Under a wheelchair's seat, an open-topped box holds the drive electronics. Its lid, with two motor drivers on its underside, is a separate part.

- It hangs on the front of the rear rail, a 17.46 mm square tube turned 29 degrees from upright. M5 screws come through the rail 131 mm each side of the middle. The wheel brackets begin at 144 mm.
- Inside: a control board 86 x 66 mm with screws at 78 x 58 mm, a contactor and a fuse. These two stand on the floor; their tabs and the board are screwed down 5 mm above it.
- The lid takes six 2.9 mm screws and a foam gasket 2 mm thick, to be squeezed to 1.4.
- Connections: an M16 socket at each end for the motors; two M12 sockets and two M16 glands in front. Each has a 2 mm rubber washer, to be squeezed to 1.6.
- A computer case hangs below on four screws; two 3 mm leads go down to it.
- Floors are mopped and drinks spilled. Five a year.

Six connections, screw posts and slanted mounts in one sealed box suit printed PA12 at five a year. The tray is 274 x 84 x 34 mm with 3 mm walls, which leaves 7 mm to the wheel bracket at each end.

Two ears meet the rail's slanted face and hook under the tube. The M5 screws from behind, in threaded inserts, carry the weight. The hooks press up against the tube and keep the front of the box from sagging.

Sealing shouldn't depend on how hard someone tightens. So each lid screw passes a small pillar 1.4 mm high, which stops the lid when the gasket is right. Each connection's washer lies in a seat 0.8 mm deep, which keeps it centred, but its squeeze still depends on the nut.

The lid's screws have bosses in the walls, 15 mm deep. They end well above the floor and leave it free for wiring. Posts 5 mm high lift the board clear. A 12 mm hole with a grommet takes the two leads down to the computer.

The part in CadQuery (millimetres):

```python
"""Controller tray. z is up from the chair's floor and -y is forward; the middle of the rear rail is at y 0, z 174."""

from math import cos, radians, sin
import cadquery as cq

SIDES = (-1, 1)
TUBE = 17.462
HALF = TUBE / 2
PLAY = 0.2  # a side, round each connection's thread; the ears and hooks meet the tube without play
PILOT, TAPPING_CLEAR = 2.3, 3.3
RAIL_Z = 174
REAR_Y = 0
REAR_LEAN = 29
EAR_X = 131
CASE_X, CASE_FRONT, CASE_REAR, CASE_LOW, CASE_TOP, CASE_WALL = 137, -100, -16, 142, 176, 3
CASE_Y = (CASE_FRONT + CASE_REAR) / 2
LID_SCREWS = [(x, y) for x in (-130, 37, 130) for y in (-36, 36)]  # from the middle of the lid
LID_BOSS = (13, 11, 15)
GASKET_GAP = 1.4
GASKET_STOP_R = 2.9
CONTROL_AT = (-17, -54)
CONTROL_RISE = 5
CONTROL_HOLES = [(x, y) for x in (-39, 39) for y in (-29, 29)]
CONTACTOR_AT, FUSE_AT = (41, -40), (92, -78)
PORT_Z = 160
PORT_SINK = 0.8
PORTS = {  # place, outward direction and thread
    "right motor": ((-CASE_X, -72), (-1, 0, 0), 16), "left motor": ((CASE_X, -72), (1, 0, 0), 16),
    "joystick": ((-80, CASE_FRONT), (0, -1, 0), 12), "switches": ((-54, CASE_FRONT), (0, -1, 0), 12),
    "charger": ((-108, CASE_FRONT), (0, -1, 0), 16), "battery": ((104, CASE_FRONT), (0, -1, 0), 16)}
PC_HANGERS = [(x, y) for x in (-6, 100) for y in (-42, -70)]
PC_WIRE_HOLE = (41, -80)
PC_WIRE_D = 12
REAR = cq.Plane((0, REAR_Y, RAIL_Z), (-1, 0, 0), (0, cos(radians(REAR_LEAN)), sin(radians(REAR_LEAN))))

CASE_FLOOR, TAB_Z = CASE_LOW + CASE_WALL, CASE_LOW + CASE_WALL + CONTROL_RISE
CASE_SIZE, CASE_CORNER_R = (2 * CASE_X, CASE_REAR - CASE_FRONT), 5
CONTROL_SCREWS = [(CONTROL_AT[0] + x, CONTROL_AT[1] + y) for x, y in CONTROL_HOLES]
STANDOFFS = [*CONTROL_SCREWS, CONTACTOR_AT, FUSE_AT]


def rounded_block(length, width, low, r):
    """A block with rounded upright corners, from a height to the top of the tray."""
    return (
        cq.Workplane("XY", origin=(0, CASE_Y, low))
        .box(length, width, CASE_TOP - low, centered=(True, True, False))
        .edges("|Z")
        .fillet(r)
    )


def pins(points, z, d, height):
    """Upright cylinders from a height; a negative height runs down."""
    return cq.Workplane("XY", origin=(0, 0, z)).pushPoints(points).circle(d / 2).extrude(height)


outside = rounded_block(*CASE_SIZE, CASE_LOW, CASE_CORNER_R)
inside = rounded_block(
    CASE_SIZE[0] - 2 * CASE_WALL, CASE_SIZE[1] - 2 * CASE_WALL, CASE_FLOOR, CASE_CORNER_R - CASE_WALL
)

# the bosses for the lid's screws
bosses = (
    cq.Workplane("XY", origin=(0, CASE_Y, CASE_TOP))
    .pushPoints(LID_SCREWS)
    .rect(*LID_BOSS[:2])
    .extrude(-LID_BOSS[2])
    .intersect(outside)
)
lid_points = [(x, CASE_Y + y) for x, y in LID_SCREWS]
tray = outside.cut(inside).union(bosses).union(pins(lid_points, CASE_TOP, 2 * GASKET_STOP_R, GASKET_GAP))

# ears on the rear rail
ears = (
    cq.Workplane(REAR)
    .workplane(offset=-HALF)
    .pushPoints([(k * EAR_X, -20 + 27 / 2) for k in SIDES])
    .rect(11, 27)
    .extrude(-18)
)
# and their hooks under it
hooks = (
    cq.Workplane(REAR)
    .workplane(offset=-HALF)
    .pushPoints([(k * EAR_X, -20 + (20 - HALF) / 2) for k in SIDES])
    .rect(11, 20 - HALF)
    .extrude(TUBE - 1)
)
ear_holes = (
    cq.Workplane(REAR)
    .workplane(offset=-HALF)
    .pushPoints([(k * EAR_X, 0) for k in SIDES])
    .circle(6 / 2)
    .extrude(-12)
)
tray = tray.union(ears).union(hooks).cut(ear_holes)

tray = (
    tray.union(pins(STANDOFFS, CASE_FLOOR, 2 * 3.4, CONTROL_RISE))
    .cut(pins(STANDOFFS, TAB_Z, PILOT, -7))
    .cut(pins(lid_points, CASE_TOP + GASKET_GAP, PILOT, -14))
    .cut(pins(PC_HANGERS, CASE_LOW, TAPPING_CLEAR, CASE_WALL))
    .cut(pins([PC_WIRE_HOLE], CASE_LOW, PC_WIRE_D, CASE_WALL))
)

for place, out, d in PORTS.values():
    port = cq.Plane(origin=(*place, PORT_Z), normal=out)
    tray = tray.cut(cq.Workplane(port).circle(d / 2 + PLAY).extrude(-CASE_WALL))
    tray = tray.cut(cq.Workplane(port).circle((d + 5) / 2).extrude(-PORT_SINK))

result = tray
```
